- Holds an infrared emitter and a phototransistor, both 3 mm lamp packages, facing each other across a bobbin, so that the beam is cut when the winding reaches a set diameter.
- Datum: the spindle's axis at the winder's flat top; y runs back.
- Bobbins are 20 to 25 mm across and stand at z 5.2. The space between their flanges runs from z 6 to 13.4.
- The beam must be adjustable from 5.9 to 12 mm behind the axis and then stay clamped.
- Two M3 threads in the top at x ±28.2, y 20.8.
- Leads go down through 6 mm holes at x ±28.2, y 9.3, which must stay covered.
- Fingers lift the bobbin off from above.
- Workshop lighting and lint. Yearly need: 20,000.

Room light is the main enemy, so the part is black ABS and the receiver sits deep in its block behind two 1.5 mm holes in line. The emitter has a 3.2 mm bore in the other block.

The blocks stand 39.6 mm apart, 7.3 mm clear of a 25 mm bobbin on each side, and a low bar joins them behind it. The beam is at z 8.8, between the flanges. Slots 9.3 mm long over the M3 screws give 6.1 mm of travel, which covers the range. The screw heads clamp in pockets. The blocks are long enough to cover the lead holes at both ends of travel.

Injection moulding suits the volume. The blocks are hollow with 1.2 mm walls, open below for the core and for fitting the optics. A side pin forms each block's beam holes and leaves a 3.5 mm hole in the outer face. That hole takes an M2.5 insert and a screw that blanks it.

The model, in CadQuery:

```python
"""Sensor fork.

The origin is on the winder's flat top, midway between the two M3 screws and 20.8 mm behind the spindle's axis.
The fork is drawn at 0 of FORK_TRAVEL, with its beam 7.4 mm behind that axis.
"""

import math

import cadquery as cq

SIDE_DRAFT = 0.6
DRAFT = 1
FORK_PITCH = 56.4
FORK_TRAVEL = (-1.5, 4.6)
BLOCK_W, BLOCK_H, BLOCK_FRONT, BLOCK_BACK, BROW_R, BLOCK_R = 16.8, 15, -19.2, 7.2, 3, 0.7
FOOT_L, FOOT_H = 1.8, 2.8
BAR_Y, BAR_W, BAR_H, BAR_STEP = 0.6, 4.4, 5.6, 1.2
POCKET_Y, POCKET_L, POCKET_W, POCKET_R, POCKET_Z = -2.2, 15.2, 8.8, 3.8, 9
BEAM_Y = -13.4
BEAM_Z = 8.8
LENS_BORE = 3.2
FORK_WALL, POCKET_FLOOR, LENS_SEAT, LENS_SEAT_W = 1.2, 1.6, 3.2, 7
APERTURE, BAFFLE_AT, BAFFLE_T, CRADLE_AT = 1.5, 4.1, 1, 8.5  # the receiver sees the emitter through two small holes in line
FORK_SLOT_L, FORK_SLOT_W = FORK_TRAVEL[1] - FORK_TRAVEL[0] + 3.2, 3.6  # for M3 screws
BLANK_HOLE = 3.5
BLANK_OVERRUN = 0.3  # that hole runs on past its drafted rib
BLOCKS = [side * FORK_PITCH / 2 for side in (-1, 1)]
FACE_X = FORK_PITCH / 2 - BLOCK_W / 2
RECEIVER_X = -FACE_X - CRADLE_AT
BLANK_X = FACE_X + BLOCK_W - LENS_SEAT


def fork_form(inset=0):
    """The fork's blocks and bar as solids, or with an inset their hollows."""
    blocks = (
        cq.Workplane("XY")
        .pushPoints([(x, (BLOCK_FRONT + BLOCK_BACK) / 2) for x in BLOCKS])
        .rect(BLOCK_W - 2 * inset, BLOCK_BACK - BLOCK_FRONT - 2 * inset)
        .extrude(BLOCK_H - inset, taper=DRAFT)
        .faces(">Z").edges("<Y").fillet(BROW_R - inset)
    )
    # All edges above the base, but not the two long seams of each brow
    blocks = (
        blocks.edges()
        .filter(lambda e: e.Center().z > 1 and (e.Center().y > 0 or e.BoundingBox().xlen < BROW_R))
        .fillet(BLOCK_R)
    )
    half_w, height = BAR_W / 2 - inset, BAR_H - inset
    half_top = half_w - height * math.tan(math.radians(2 * DRAFT))
    bar = (
        cq.Workplane("YZ", origin=(0, BAR_Y, 0))
        .polyline([(-half_w, 0), (half_w, 0), (half_top, height), (-half_top, height)])
        .close()
        .extrude(FORK_PITCH / 2 - BLOCK_W / 4, both=True)
        .edges("|X and >Z").fillet(BLOCK_R)
    )
    return blocks.union(bar)


def fork_hollow():
    """The inside of the fork and its two screw slots."""
    slot_y = -sum(FORK_TRAVEL) / 2
    # The pocket's walls run out through the back of the block
    pocket_l = POCKET_L + 2 * FORK_WALL
    pockets = (
        cq.Workplane("XY", origin=(0, 0, BLOCK_H))
        .pushPoints([(x, POCKET_Y + pocket_l / 2) for x in BLOCKS])
        .slot2D(2 * pocket_l, POCKET_W + 2 * FORK_WALL, 90)
        .extrude(POCKET_Z - POCKET_FLOOR - BLOCK_H, taper=DRAFT)
    )
    slot_walls = (
        cq.Workplane("XY", origin=(0, 0, POCKET_Z))
        .pushPoints([(x, slot_y) for x in BLOCKS])
        .slot2D(FORK_SLOT_L + 2 * POCKET_FLOOR, FORK_SLOT_W + 2 * POCKET_FLOOR, 90)
        .extrude(-POCKET_Z, taper=DRAFT)
    )
    hollow = fork_form(FORK_WALL).cut(pockets).cut(slot_walls)

    # Ribs from the front wall: the emitter's seat, the baffle, the receiver's cradle and the blanking screws' seats
    rib_h = BLOCK_H - BEAM_Z + LENS_SEAT_W / 2
    rib_l = BEAM_Y + LENS_SEAT_W / 2 - BLOCK_FRONT
    spread = 2 * rib_h * math.tan(math.radians(DRAFT / 2))
    for x, thickness in ((FACE_X, LENS_SEAT), (-FACE_X - BAFFLE_AT, BAFFLE_T), (RECEIVER_X, FORK_WALL),
                         (-BLANK_X - LENS_SEAT, LENS_SEAT), (BLANK_X, LENS_SEAT)):
        rib = (
            cq.Workplane("XY", origin=(x + thickness / 2, BLOCK_FRONT + rib_l / 2, BLOCK_H))
            .rect(thickness + spread, rib_l + spread)
            .extrude(-rib_h, taper=DRAFT / 2)
        )
        hollow = hollow.cut(rib)

    cradle = (
        cq.Workplane("YZ", origin=(RECEIVER_X + FORK_WALL / 2, BEAM_Y, BEAM_Z))
        .moveTo(-LENS_BORE / 2, 0)
        .lineTo(-LENS_SEAT_W / 4, -LENS_SEAT_W)
        .lineTo(LENS_SEAT_W / 4, -LENS_SEAT_W)
        .lineTo(LENS_BORE / 2, 0)
        .threePointArc((0, LENS_BORE / 2), (-LENS_BORE / 2, 0))
        .close()
        .extrude(FORK_WALL, both=True)
    )
    slots = (
        cq.Workplane("XY")
        .pushPoints([(x, slot_y) for x in BLOCKS])
        .slot2D(FORK_SLOT_L, FORK_SLOT_W, 90)
        .extrude(POCKET_Z, taper=DRAFT / 2)
    )
    return hollow.union(cradle).union(slots)


def beam_holes(side):
    """In line through a block: the emitter's bore (side 1) or the receiver's two apertures (side -1), then the blanking screw's hole."""
    length = BLANK_X - FACE_X
    radius = (LENS_BORE if side > 0 else APERTURE) / 2
    bore = cq.Solid.makeCone(
        radius,
        radius + length * math.tan(math.radians(SIDE_DRAFT)),
        length,
        cq.Vector(side * FACE_X, BEAM_Y, BEAM_Z),
        cq.Vector(side, 0, 0),
    )
    blank = (
        cq.Workplane("YZ", origin=(side * (BLANK_X - BLANK_OVERRUN), BEAM_Y, BEAM_Z))
        .circle(BLANK_HOLE / 2)
        .extrude(side * FORK_PITCH)
    )
    return blank.union(cq.Workplane(obj=bore))


feet = (
    cq.Workplane("XY")
    .pushPoints([(x, BLOCK_FRONT) for x in BLOCKS])
    .rect(BLOCK_W - 2 * BLOCK_R, 2 * FOOT_L - 2 * BLOCK_R)
    .offset2D(BLOCK_R)
    .extrude(FOOT_H, taper=DRAFT)
)
bar_step = (
    cq.Workplane("XY", origin=(0, BAR_Y - BAR_W / 2, 0))
    .rect(FORK_PITCH, 2 * BAR_STEP)
    .extrude(FOOT_H, taper=DRAFT)
)
pockets = (
    cq.Workplane("XY", origin=(0, 0, BLOCK_H))
    .pushPoints([(x, POCKET_Y) for x in BLOCKS])
    .rect(POCKET_W - 2 * POCKET_R, POCKET_L - 2 * POCKET_R)
    .offset2D(POCKET_R)
    .extrude(POCKET_Z - BLOCK_H, taper=DRAFT)
)

result = (
    fork_form()
    .union(feet)
    .union(bar_step)
    .cut(fork_hollow())
    .cut(pockets)
    .cut(beam_holes(-1))
    .cut(beam_holes(1))
)
```
